- Lines the side of the recess in which one foot of a humanoid robot stands, sunk into its base.
- Datum: x forward from the foot's middle, z up from the room's floor.
- The recess has straight sides at y = ±97 and a round nose of radius 97 about x = 167.
- The base's ABS cover is 3 mm thick. Its top is at z = 196 behind x = 0, climbs to 268 at x = 80 and stays there to the nose.
- The recess's floor is a 3 mm ABS plate with its top at z = 196 and its edge 0.15 mm inside the outline.
- Below the nose a scanner's housing rises to z = 193.4 at x = 267.
- It is in full view and is wiped clean; it bears no other load.
- 30 a year.

The wall closes the height between the recess's floor and the cover, up to 69 mm at the nose. Forming the recess with the cover would need a deep pocket in its tool. A separate wall can start flat.

I rout it from 3 mm ABS sheet and bend it hot round a drum. A laser would melt the edges that are to be glued, and ABS gives off hydrogen cyanide as it burns. It is the cover's own plastic, so the two bond well and take the same paint. The strip is about 635 mm long: two straight sides and a half circle with an inside radius of 97 mm, flush with the opening.

Its top edge is cut to the underside of the ramp and deck, less 0.15 mm for glue. The ramp brings that edge down to the floor's level, so the wall simply ends at x = 4.

The lower edge stops at z = 194. That overlaps the floor's edge by 2 mm for the bond, and passes the scanner's housing by about half a millimetre.

The model, in CadQuery:

```python
"""Well wall."""

import cadquery as cq

WALL = 3  # thermoformed shells
BOND = 0.15
BASE_X = 83
BASE_SIZE = 520
REAR_DECK_Z = 196
FRONT_DECK_Z = 268
NOSE_Z = 230
RAMP_X, CREST_X, BROW_X = 0, 80, 275
WELL_X = 167
WELL_R = 97
WELL_WALL_START = 4
WELL_WALL_Z = 194


def base_inside(wall):
    """Rear deck, ramp, front deck and nose, drawn from the side and set in by wall."""
    front = BASE_X + BASE_SIZE / 2
    body = (
        cq.Workplane("XZ")
        .polyline([
            (-220, -20),
            (front + 20, -20),
            (front + 20, NOSE_Z - 11),
            (BROW_X, FRONT_DECK_Z),
            (CREST_X, FRONT_DECK_Z),
            (RAMP_X, REAR_DECK_Z),
            (-220, REAR_DECK_Z),
        ])
        .close()
        .offset2D(-wall, "intersection")
        .extrude(2 * WELL_R, both=True)
    )
    # the inset tightens the brow and crest, and opens the foot of the ramp
    for x, z, radius in [
        (BROW_X, FRONT_DECK_Z, 60 - wall),
        (CREST_X, FRONT_DECK_Z, 18 - wall),
        (RAMP_X, REAR_DECK_Z, 14 + wall),
    ]:
        body = body.edges(cq.selectors.NearestToPointSelector((x, 0, z))).fillet(radius)
    return body


def well_wall_side(end):
    """The wall seen from the side, as far as end: it stands round the floor's edge, and its top follows the shell's underside."""
    window = (
        cq.Workplane("XY")
        .box(end - WELL_WALL_START, 4 * WELL_R, FRONT_DECK_Z, centered=(False, True, False))
        .translate((WELL_WALL_START, 0, WELL_WALL_Z))
    )
    return base_inside(WALL + BOND).intersect(window)


wall = (
    cq.Workplane("XY")
    .slot2D(2 * WELL_X + 2 * (WELL_R + WALL), 2 * (WELL_R + WALL))
    .slot2D(2 * WELL_X + 2 * WELL_R, 2 * WELL_R)
    .extrude(FRONT_DECK_Z)
    .intersect(well_wall_side(WELL_X + WELL_R + 2 * WALL))
)

result = wall
```
